Design the fixed housing for a ribbon of leads that coils on edge round a pan axis, like a clock spring, between a 19 mm drum and your outer wall. The ribbon is 6.4 mm high, 1.2 thick and 430 long, and must allow ±175°. Its outer end has to be held. From there the leads part and run round to plugs at the rim of a 64 mm round circuit board. Seen from the deck, the ribbon winds outwards anticlockwise; the plugs are at 30, 120, 150, 240 and 300 degrees, and one lead passes the rim at 180.

Datum: the board's back, z = 0, with a 0.5 mm film on it as the coil's floor. The ribbon stands from z = 0.7. The drum's roof is 19.5 mm across, at z = 8 to 9.2. A deck lies at z = 14; three M3 hexagon spacers, 5.5 across flats and 12 long, at radius 28 and 90, 210 and 330 degrees, join board and deck. Two other leads, up to 1.2 mm thick, must pass between you and the deck. An encoder board, 32.6 mm across, hangs under the deck on the pan axis, and its socket reaches down to z = 9.9. Dry; 25 a year.

The coil's room follows from the ribbon. Four and a quarter turns at a mean radius of about 16 mm use up 430 mm, so the wall's bore is 45.6 mm. Tight on the drum the ribbon makes 5.4 turns, and tight against the wall 3.3, so I reckon it has about 400° one way and 340° the other, more than the 175° asked.

Printed nylon gives thin walls and tangent slots in one piece. Walls and roof are 1.2 mm thick. The cassette is open towards the board, so the ribbon can be wound in and then shut by the board itself. Its walls end at z = 0.7, clear of the film. The roof is at z = 7.8 to 9 and leaves 5 mm under the deck for the two passing leads, and 0.9 mm under the encoder's socket. A 20.5 mm hole clears the drum.

The ribbon's outer end lies in a 1.6 mm slot that leaves the wall on a tangent, so it isn't kinked. The slot is 0.4 mm wider than the ribbon, so a dab of silicone has to hold it there. Three small combs at radius 33 guide the leads onwards.

Three bosses end in 2 mm ears that the spacers clamp to the deck. Their 7.8 mm wells admit a nut driver.

The model, in CadQuery:

```python
"""Cassette. It hangs under the deck, open toward the controller, whose back closes it."""

import math
import cadquery as cq

M3_CLEAR = 3.4
CONTROLLER_SCREW_R = 28
CONTROLLER_SCREWS = (90, 210, 330)
SPACER_L = 12
PRINT_PLAY = 0.15
RIBBON_AT = 0.7
RIBBON_SLOT = 1.6
CASSETTE_BORE = 45.6
CASSETTE_WALL = 1.2
CASSETTE_H = 7.8
CASSETTE_PLAY = 0.75
CASSETTE_BOSS_D, CASSETTE_WELL_D, CASSETTE_EAR = 11, 7.8, 2  # the spacers clamp its ears to the deck; a nut driver fits the wells
ANCHOR_TURN, ANCHOR_FROM, ANCHOR_TO = 30, 10.5, 18  # the slot that holds the ribbon's outer end leaves the wall on a tangent
COMB_R, COMB_W, COMB_TURNS = 33, 4, (190, 255, 315)  # guide the leads on to their sockets
DRUM_D = 19


def polar(r, degrees):
    return r * math.cos(math.radians(degrees)), r * math.sin(math.radians(degrees))


CONTROLLER_HOLES = [polar(CONTROLLER_SCREW_R, a) for a in CONTROLLER_SCREWS]
COIL_OUTER = (CASSETTE_BORE - RIBBON_SLOT) / 2


def cassette_walls():
    """The wall round the coil, the anchor that leaves it, and the combs."""
    outside, inner_cheek = CASSETTE_BORE / 2 + CASSETTE_WALL, COIL_OUTER - RIBBON_SLOT / 2 - CASSETTE_WALL
    height = CASSETTE_H - RIBBON_AT
    base = cq.Workplane("XY", origin=(0, 0, RIBBON_AT))
    walls = (
        base.circle(outside).extrude(height)
        .moveTo(inner_cheek, 0).rect(outside - inner_cheek, ANCHOR_TO, centered=False).extrude(height)
        .moveTo(inner_cheek, 0).rect(CASSETTE_WALL + RIBBON_SLOT, ANCHOR_FROM, centered=False).cutBlind(height)
        .moveTo(inner_cheek + CASSETTE_WALL, 0).rect(RIBBON_SLOT, ANCHOR_TO, centered=False).cutBlind(height)
        .moveTo(0, 0).circle(CASSETTE_BORE / 2).cutBlind(height)
        .rotate((0, 0, 0), (0, 0, 1), ANCHOR_TURN)
    )
    cheek = (RIBBON_SLOT + CASSETTE_WALL) / 2
    comb = (
        cq.Workplane("XY", origin=(0, 0, RIBBON_AT))
        .pushPoints([(COMB_R - cheek, 0), (COMB_R + cheek, 0)])
        .rect(CASSETTE_WALL, COMB_W)
        .extrude(height)
    )
    for a in COMB_TURNS:
        walls = walls.union(comb.rotate((0, 0, 0), (0, 0, 1), a))
    return walls


cassette = (
    cq.Workplane("XY", origin=(0, 0, CASSETTE_H))
    .circle(COMB_R + RIBBON_SLOT / 2 + CASSETTE_WALL + PRINT_PLAY)
    .circle(DRUM_D / 2 + CASSETTE_PLAY)
    .extrude(CASSETTE_WALL)
    .pushPoints(CONTROLLER_HOLES)
    .circle(CASSETTE_BOSS_D / 2)
    .extrude(SPACER_L + CASSETTE_EAR - CASSETTE_H)
    .pushPoints(CONTROLLER_HOLES)
    .circle(CASSETTE_WELL_D / 2)
    .cutBlind(SPACER_L - CASSETTE_H)
    .pushPoints(CONTROLLER_HOLES)
    .circle(M3_CLEAR / 2)
    .cutBlind(SPACER_L + CASSETTE_EAR - CASSETTE_H)
    .union(cassette_walls())
)

result = cassette
```
